- A robot arm's link end: it straddles a servo and turns with its output through 180°.
- Datum: the joint's axis and the middle plane across it.
- One side: a servo horn, Ø20, its face 25.5 from the middle plane, four M3 threads on a Ø14 circle. Its centre screw, head Ø5.6, is driven from outside after fitting.
- Other side: a bearing of Ø8 x 4 with a Ø9.5 x 1 flange, whose inner face is 27.5 from the middle plane.
- Next link: a flat face 52 from the axis, four M3 bolts on Ø14; their ends stand up to 4 inside.
- The servo's holder sweeps a radius of 41.6 inside.
- When level, the bracket passes over screw heads 12.7 from the axis.
- A 9 mm cable loom is tied along the bearing side.
- Torque: 2.5 N m at stall, entering at the horn.
- Make 3,000 a year.

Torque enters one leg and leaves through the web, which it twists. Taking no help from the other leg, the web's weakest strip, 20.6 mm wide beside a hole, sees 3 × 2500 / (20.6 × 2²) = 91 MPa of shear. 5052-H32 aluminium yields in shear at about 110 MPa, so 2 mm sheet holds, while 1.5 mm would reach 162 MPa.

The blank is laser-cut and both legs are bent up. The bearing seats are then reamed in line to 7.99 mm, a light press for the bearing, whose flange stops it outside.

Both legs carry the same seat and four screw holes, so the bracket fits either way round. On the horn side the seat lets the centre screw through.

The legs are 24 mm wide with round ends, so they pass the screw heads with 0.7 mm to spare. Holes 19 and 36 mm from the axis are for cable ties or spare fixings. The finish is black anodising, put on after bending but before the seats are reamed: a film of 0.01 mm would close them to about 7.98 mm and pinch the bearing.

CAD program (build123d, mm):

```python
"""U bracket. The joint's axis is y; the web lies towards -z."""

from math import cos, radians, sin
from build123d import *

SHEET = 2
BEND_R = 2
ZONE = BEND_R + SHEET  # from a face to the start of its bend
M3_HOLE = 3.4
CLOSE_HOLE = 3.2
CENTRE_HOLE = 8  # in the web's middle: would clear a centre screw if the web were bolted to a horn
SEAT = 7.99  # reamed: a light press for a flanged bearing F693, which its flange and screw hold in
HORN_PCD = 14
FORK_W, FORK_DEPTH, FORK_REACH = 55, 24, 52
LEG_HOLES, WEB_SPARE = (19, 36), 17.5


def polar(r, angle):
    return r * cos(radians(angle)), r * sin(radians(angle))


def four(pcd, start=0):
    """Four places on a circle."""
    return [polar(pcd / 2, start + 90 * k) for k in range(4)]


def holes(places, d):
    """Round holes in the sketch that is being drawn."""
    with Locations(*places):
        Circle(d / 2, mode=Mode.SUBTRACT)


def quarter_bend(centre, start, r, t):
    """The section of a right-angle bend."""
    with BuildSketch(mode=Mode.PRIVATE) as section:
        with BuildLine():
            inner, outer = CenterArc(centre, r, start, 90), CenterArc(centre, r + t, start, 90)
            Line(inner @ 0, outer @ 0)
            Line(inner @ 1, outer @ 1)
        make_face()
    return section.sketch


def fork_leg(seat=SEAT):
    """From its axis to the start of the bend, along -y."""
    with BuildSketch(mode=Mode.PRIVATE) as leg:
        Circle(FORK_DEPTH / 2)
        Rectangle(FORK_DEPTH, FORK_REACH - ZONE, align=(Align.CENTER, Align.MAX))
        holes([(0, 0)], seat)
        holes(four(HORN_PCD) + [(0, -z) for z in LEG_HOLES], M3_HOLE)
    return leg.sketch


def fork_web():
    with BuildSketch(mode=Mode.PRIVATE) as web:
        Rectangle(FORK_DEPTH, FORK_W - 2 * ZONE)
        holes([(0, 0)], CENTRE_HOLE)
        holes(four(HORN_PCD), CLOSE_HOLE)
        holes([(0, -WEB_SPARE), (0, WEB_SPARE)], M3_HOLE)
    return web.sketch


with BuildPart() as fork:
    with BuildSketch(Plane.XZ.offset(FORK_W / 2 - SHEET)):
        add(fork_leg())
    extrude(amount=SHEET)
    with BuildSketch(Plane.YZ):
        add(quarter_bend((ZONE - FORK_W / 2, ZONE - FORK_REACH), 180, BEND_R, SHEET))
    extrude(amount=FORK_DEPTH / 2, both=True)
    mirror(about=Plane.XZ)
    with BuildSketch(Plane.XY.offset(-FORK_REACH)):
        add(fork_web())
    extrude(amount=SHEET)

result = fork.part
```
